A soft polyurethane wheel, 60 mm across and 25 wide with a 21 mm bore, presses leaflets on passing cartons with a few newtons and turns at about 1,050 rpm. It has to run from 12.5 to 37.5 mm off the face of the lever that carries it, on one double-row ball bearing of 6 x 17 x 9 held by a shoulder screw with a 6 x 30 mm shoulder and a head 10 wide and 4.5 high, with a spacer 9 across and 21 long between lever and bearing. What joins wheel and bearing must keep 0.5 mm off the lever and let no screw head stand out; 30 a year, among paper dust.

The wheel stands well clear of its lever, so the hub has to be long, while the single bearing should sit under the wheel. A sleeve 37 mm long and 21 mm across spans from 0.5 mm off the lever to the wheel's outer face.

The bearing is pressed in from the lever's side and stops on a shoulder 29.5 mm deep. Its middle is then within about half a millimetre of the wheel's, so the wheel's load hardly tilts it. The seat is bored 16.99 mm for the 17 mm ring and leaves a wall of 2 mm, enough for a few newtons.

Beyond the shoulder the bore narrows to 11 mm. That passes the screw's 10 mm head, which ends 3 mm below the face. The sleeve is turned from 6061 bar, with the seat cut in the same chucking as the outside, so the wheel runs true. The wheel is glued on.

The model, in build123d:

```python
"""Wheel core. A long hub, so that the wheel runs well clear of its lever. z = 0 is the end toward the lever, 0.5 off the lever's face."""

from build123d import *

BEARING = {6000: (10, 15.1, 26, 8), 6002: (15, 20.4, 32, 9), 3201: (12, 18, 32, 15.9), "6x17": (6, 10, 17, 9)}  # bore, inner ring, outside, width
LEAD = 0.5  # lead-in chamfer
N7, M7 = 0.02, 0.01  # by how much a bearing's seat is smaller than its ring; the small bearings have less play to lose
SEAT = {size: ring[2] - (N7 if ring[2] > 30 else M7) for size, ring in BEARING.items()}
WHEEL_ARM_Z = -24.5
WHEEL_W = 25
WHEEL_BORE = 21
ROLLER_PLAY = 0.5
WHEEL_AXLE_L = 30
AXLE_HEAD = 10


def half_section(*corners):
    """The sketch of a round piece, from (diameter, z) corners."""
    with BuildSketch(Plane.XZ) as half:
        Polygon(*[(d / 2, z) for d, z in corners], align=None)
    return half.sketch


WHEEL_Z = -WHEEL_W / 2
d = WHEEL_BORE
long = WHEEL_Z - WHEEL_ARM_Z + WHEEL_W
axle = WHEEL_AXLE_L

seat, mouth, floor = SEAT["6x17"], AXLE_HEAD + 1, axle - ROLLER_PLAY
with BuildPart() as shell:
    revolve(half_section((seat, LEAD), (seat + 2 * LEAD, 0), (d - 2 * LEAD, 0), (d, LEAD), (d, long - LEAD), (d - 2 * LEAD, long), (mouth, long), (mouth, floor), (seat, floor)), Axis.Z)

result = shell.part
```
